On the outer side of a robot's elbow, a motor tail and a bend of the wire loom stand out of the housing. Cover them against oil mist, dust and hands; 600 a year.

The datum is the elbow axis on the housing's machined seat, x rearward and z up. Five M4 threads are at (0, −55), (−55, 0), (52, −18), (62, 83) and (−30, 78). The motor tail is round, Ø55, centred at (31, 45), and stands 18 mm above the seat. Its encoder plug points forward at z 45, 3 to 11 mm above the seat, and the plug's wires bend back to the elbow axis at about x −20. The loom is 13 mm thick. It leaves the elbow axis, turns toward the rear and rises to 17.5 mm above the seat. The opening in the seat wraps circles of 49 mm radius at (0, 0), 6 mm at (57, 19) and (57, 71.5), and 12 mm at (−10, 65). An earth screw sits at (−22, −32).

Two connectors beside the cover keep everything above z 95 occupied. Apart from a leaning hand or a knock there is no load.

Motor and loom both rise about 18 mm, so the dome is 25 mm high with a 4 mm wall. That leaves 21 mm inside and about 3 mm over the motor. Its outline wraps three circles: 50 mm radius round the elbow axis for the loom and earth screw, 35 mm round the motor, and 25 mm in front of the motor for the encoder plug and its wires. This follows the contents closely and keeps below the connectors.

The rim is a 5 mm flange that takes in all five screws. It laps the housing's opening by 6 mm at the narrowest and stays under z 90. Liquid gasket on the joint face keeps the oil mist out.

I cast it in A356 in sand, rim down over a core. The dome has 2° of draft and an 8 mm outer edge radius, which also suits a part that hands touch. Only the joint face and the 4.5 mm screw holes are machined, both from one side.

The part in build123d (millimetres):

```python
"""Elbow cap."""

import math
from collections import namedtuple
from build123d import *

DRAFT = 1.2  # degrees, on sand castings
STOCK = 2  # cast on faces that are machined
LEAD_IN = 0.5
PITCH = {3: 0.5, 4: 0.7, 5: 0.8, 6: 1, 8: 1.25, 12: 1}  # M12 x 1 is a fine thread
CLEARANCE = {3: 3.4, 4: 4.5, 5: 5.5, 6: 6.6, 10: 11}
CAP_FLANGE, COVER_WALL = 5, 4
ELBOW_CAP_HEIGHT = 25
ELBOW_CAP_FLANGE = [(0, 0, 60), (61, 14, 8), (61, 81, 8), (-12, 55, 34)]
ELBOW_CAP_DOME = [(0, 0, 50), (31, 45, 35), (-12, 54, 25)]
ELBOW_CAP_SCREWS = [(0, -55), (-55, 0), (52, -18), (62, 83), (-30, 78)]
NEAR = (0, -1, 0)


def polar(radius, angle, centre=(0, 0)):
    return centre[0] + radius * math.cos(math.radians(angle)), centre[1] + radius * math.sin(math.radians(angle))


def at_y(y, spots):
    return [Vector(s[0], y, s[1]) for s in spots]


def facing(point, up):
    """The plane through a point that looks along up."""
    up = Vector(up).normalized()
    across = Vector(0, 1, 0) if abs(up.X) > 0.99 else Vector(1, 0, 0)
    return Plane(point, across - up * across.dot(up), up)


def wrap(circles, grow=0):
    """The face inside a band round the circles, grown all round."""
    discs = [((x, y), r + grow) for x, y, r in circles]
    if len(discs) == 1:
        return Face(Wire.make_circle(discs[0][1], Plane(Vector(*discs[0][0]))))
    pairs = list(zip(discs, discs[1:] + discs[:1]))
    normals = [math.degrees(math.atan2(b[1] - a[1], b[0] - a[0]) - math.acos((ra - rb) / math.dist(a, b))) for (a, ra), (b, rb) in pairs]
    edges = []
    for k, ((a, ra), (b, rb)) in enumerate(pairs):
        come, go = normals[k - 1], normals[k]
        turn = (go - come) % 360 if ra > 0 else -((come - go) % 360)
        edges.append(Edge.make_three_point_arc(*(polar(ra, come + turn * part, a) for part in (0, 0.5, 1))))
        edges.append(Edge.make_line(polar(ra, go, a), polar(rb, go, b)))
    return Face(Wire(edges))


def lean(depth, draft=DRAFT):
    return abs(depth) * math.tan(math.radians(draft))


def drafted(plane, circles, start, end, grow=0, edge=0, draft=DRAFT):
    """A body with that outline at start, which leans in toward end, where its edge is rounded."""
    with BuildPart() as body:
        loft([plane.offset(start) * wrap(circles, grow), plane.offset(end) * wrap(circles, grow - lean(end - start, draft))], ruled=True)
        if edge:
            fillet(body.faces().sort_by(Axis(plane.origin, plane.z_dir * (end - start)))[-1].edges(), edge)
    return body.part


def cut_away(*bodies):
    add(list(bodies), mode=Mode.SUBTRACT)


Cut = namedtuple("Cut", "kind name up spots size depth cored fit walls through", defaults=(0, False, False, 0))


def faced(name, up, centre, size, stock=STOCK + 1, walls=False):
    """A flat of that size; all within stock above it goes. With walls, the cutter stays inside it."""
    return Cut("face", name, up, [Vector(centre)], size, stock, walls=walls)


def drilled(name, up, spots, diameter, depth):
    return Cut("drill", name, up, spots, diameter, depth)


def tap_drill(cut):
    """Diameter and depth of the hole under a thread or reamer."""
    if cut.kind == "ream":
        return cut.size - 0.2, max(cut.depth, cut.through) + 1
    return {8: 6.8}.get(cut.size, cut.size - PITCH[cut.size]), cut.depth + 2.5 * PITCH[cut.size]


def cutter(cut):
    """What one feature takes away, with its mouth at the origin."""
    with BuildPart() as tool:
        if cut.kind == "face":
            Box(*cut.size, cut.depth + 1, align=(Align.CENTER, Align.CENTER, Align.MIN))
        elif cut.kind == "slot":
            width, travel = cut.size[0], facing((0, 0, 0), cut.up).to_local_coords(cut.size[1])
            with BuildSketch():
                SlotCenterToCenter(travel.length, width, rotation=math.degrees(math.atan2(travel.Y, travel.X)))
            extrude(amount=-cut.depth)
        else:
            radius = cut.size / 2
            side = [(radius + LEAD_IN, 0), (radius, -LEAD_IN)] if cut.fit else [(radius, 0)]
            side.append((radius, -cut.depth))
            if cut.kind in ("tap", "ream"):
                core, deep = tap_drill(cut)
                side += [(core / 2, -cut.depth), (core / 2, -deep)]
            point = 0 if cut.kind in ("bore", "lead") else side[-1][0] / math.tan(math.radians(59))
            with BuildSketch(Plane.XZ):
                Polygon((0, 0), (0, side[-1][1] - point), *side[::-1], align=None)
            revolve(axis=Axis.Z)
    return tool.part


def machine(cuts):
    """Cuts the features from the part that is being built."""
    for cut in cuts:
        tool = cutter(cut)
        cut_away(*(facing(spot, cut.up).location * tool for spot in cut.spots))


SIDE = Plane.XZ  # the housing's seat; its normal points into the housing


def cap_blank(flange, dome, height):
    """A motor cap that lies on the seat, y = 0, and rises outward, toward +y."""
    with BuildPart() as blank:
        add(drafted(SIDE, flange, STOCK, -CAP_FLANGE, edge=1))
        add(drafted(SIDE, dome, 0, -height, edge=8, draft=2))
        fillet(blank.edges(Select.NEW), 1.2)
    return blank.part


def cap_room(dome, height):
    return drafted(SIDE, dome, STOCK + 1, COVER_WALL - height, grow=-COVER_WALL, edge=4, draft=2)


def make_cap(flange, dome, height, screws):
    with BuildPart() as cap:
        add(cap_blank(flange, dome, height))
        cut_away(cap_room(dome, height))
        machine(cap_cuts(flange, screws))
    return cap.part


def cap_cuts(flange, screws):
    box = (SIDE * wrap(flange)).bounding_box()
    return [faced("joint face", NEAR, box.center(), (box.size.X + 2, box.size.Z + 2)),
            drilled("screws", NEAR, at_y(0, screws), CLEARANCE[4], CAP_FLANGE + 0.5)]


ELBOW_CAP = (ELBOW_CAP_FLANGE, ELBOW_CAP_DOME, ELBOW_CAP_HEIGHT, ELBOW_CAP_SCREWS)

result = make_cap(*ELBOW_CAP)
```
